For long strokes, a servo kit needs a single lever on the output shaft. Take the shaft's end face as z 0, outward positive, mm.

- It carries one link at a time, at a radius the user picks; the furthest is at least 37 from the axis.
- Link holes: 1.8, opened up by the user, 5 apart, within 0.5 of z 0 at mid-thickness.
- Spline: 7.6 over its 15 teeth, with round flutes of 0.8 radius on an 8.3 circle, z −7 to 0.
- Retained by an M3 × 8 screw, head 5.6 across, into the shaft.
- The servo's cover lies at z −6.8 and must not be touched.
- Loads: 4 kg hung at full reach in service; 5.9 N m at stall.
- It must not rattle on the spline, and comes off without a puller.
- 10,000 a year, used dry.

Acetal is stiff enough for this lever and yields slightly at the spline, so a moulded socket can be 0.02 mm tight on each flank and still push on by hand. A lead-in opens its mouth to 7.8 mm.

Seven holes run from 11.6 to 41.6 mm. A 4 kg load on the last makes 1.6 N m. At stall the pull there is 5.9 / 0.0416 = 142 N. Bending grows toward the shaft, so the plan tapers from 7.7 mm radius at the root to 3.5 mm at the tip. At the first hole, 142 N × 30 mm on a 13 × 5 mm plate gives about 30 MPa, less than half of acetal's yield, and the plate at the hub's edge sees the same.

The hub, 11.6 mm across, extends the socket to 6.2 mm, so it ends 0.6 mm above the cover. Under the screw's head 1.8 mm of plate remains, which the screw clamps against the shaft's end.

The model, in build123d:

```python
"""Arm horn, drawn hub up with its outer face on z = 0: the shaft's end face lies at z = 2.4, and outward is -z."""

import math
from build123d import *

DRAFT = 0.6
LEAD_IN = 0.3
SPLINE_TEETH = 15
SPLINE_D = 7.6
SPLINE_ROOT_D = 6.7
FLUTE_R = 0.8  # the shaft's round flutes, which the socket matches
FLUTE_AT = SPLINE_ROOT_D / 2 + FLUTE_R
HORN_T, HUB_D, HUB_H, SOCKET_DEEP = 5, 11.6, 8.6, 6.2
SOCKET_GRIP, SOCKET_MOUTH = 0.02, 7.8  # tight on every flank: a horn is pushed on, and its screw draws it home
HORN_SCREW_HOLE, HORN_SEAT_D, HORN_SEAT_DEEP = 3.2, 6.2, 0.6
LINK_HOLE, LINK_PITCH, TIP_R = 1.8, 5, 3.5
ARM_ROOT_R, ARM_FIRST, ARM_HOLES, ARM_TIP = 7.7, 11.6, 7, 42.2


def polar(radius, degrees):
    return radius * math.cos(math.radians(degrees)), radius * math.sin(math.radians(degrees))


def level(z):
    return Plane.XY.offset(z)


def pin(d, z0, z1, at=(0, 0), draft=0):
    """A round post or core pin that is d across at z0 and narrows by its draft toward z1."""
    plane = Plane((*at, z0), z_dir=(0, 0, z1 - z0), x_dir=(1, 0, 0))
    if draft:
        return Solid.make_cone(d / 2, d / 2 - abs(z1 - z0) * math.tan(math.radians(draft)), abs(z1 - z0), plane)
    return Solid.make_cylinder(d / 2, abs(z1 - z0), plane)


def lead_in(d, z, way, at=(0, 0), size=LEAD_IN):
    """The chamfer at the mouth of a hole that runs from z up (way 1) or down (-1)."""
    return Solid.make_cone(d / 2 + size, d / 2 - size, 2 * size, Plane((*at, z), z_dir=(0, 0, way), x_dir=(1, 0, 0)))


def lever(root_r, length, turn=0):
    """The plan of a tapered arm with round ends."""
    lean = math.degrees(math.acos((root_r - TIP_R) / length))
    root, tip = polar(root_r, lean), polar(TIP_R, lean)
    with BuildSketch() as plan:
        with BuildLine():
            ThreePointArc(root, (-root_r, 0), (root[0], -root[1]))
            ThreePointArc((length + tip[0], tip[1]), (length + TIP_R, 0), (length + tip[0], -tip[1]))
            for side in (-1, 1):
                Line((root[0], side * root[1]), (length + tip[0], side * tip[1]))
        make_face()
    return plan.sketch.rotate(Axis.Z, turn)


plate = lever(ARM_ROOT_R, ARM_TIP)
holes = [(ARM_FIRST + n * LINK_PITCH, 0) for n in range(ARM_HOLES)]

with BuildPart() as body:
    extrude(plate, HORN_T, taper=DRAFT)
    add(pin(HUB_D, HORN_T, HUB_H, draft=DRAFT))
    with BuildSketch(level(HUB_H)):  # socket for the 15-tooth spline
        Circle(SPLINE_D / 2 - SOCKET_GRIP)
        with PolarLocations(FLUTE_AT, SPLINE_TEETH):
            Circle(FLUTE_R + SOCKET_GRIP, mode=Mode.SUBTRACT)
    extrude(amount=-SOCKET_DEEP, mode=Mode.SUBTRACT)
    add(lead_in(SOCKET_MOUTH - 2 * LEAD_IN, HUB_H, -1), mode=Mode.SUBTRACT)
    add([pin(HORN_SCREW_HOLE, 0, HUB_H), pin(HORN_SEAT_D, 0, HORN_SEAT_DEEP)], mode=Mode.SUBTRACT)
    add([pin(LINK_HOLE, 0, HORN_T, at) for at in holes], mode=Mode.SUBTRACT)

result = body.part
```
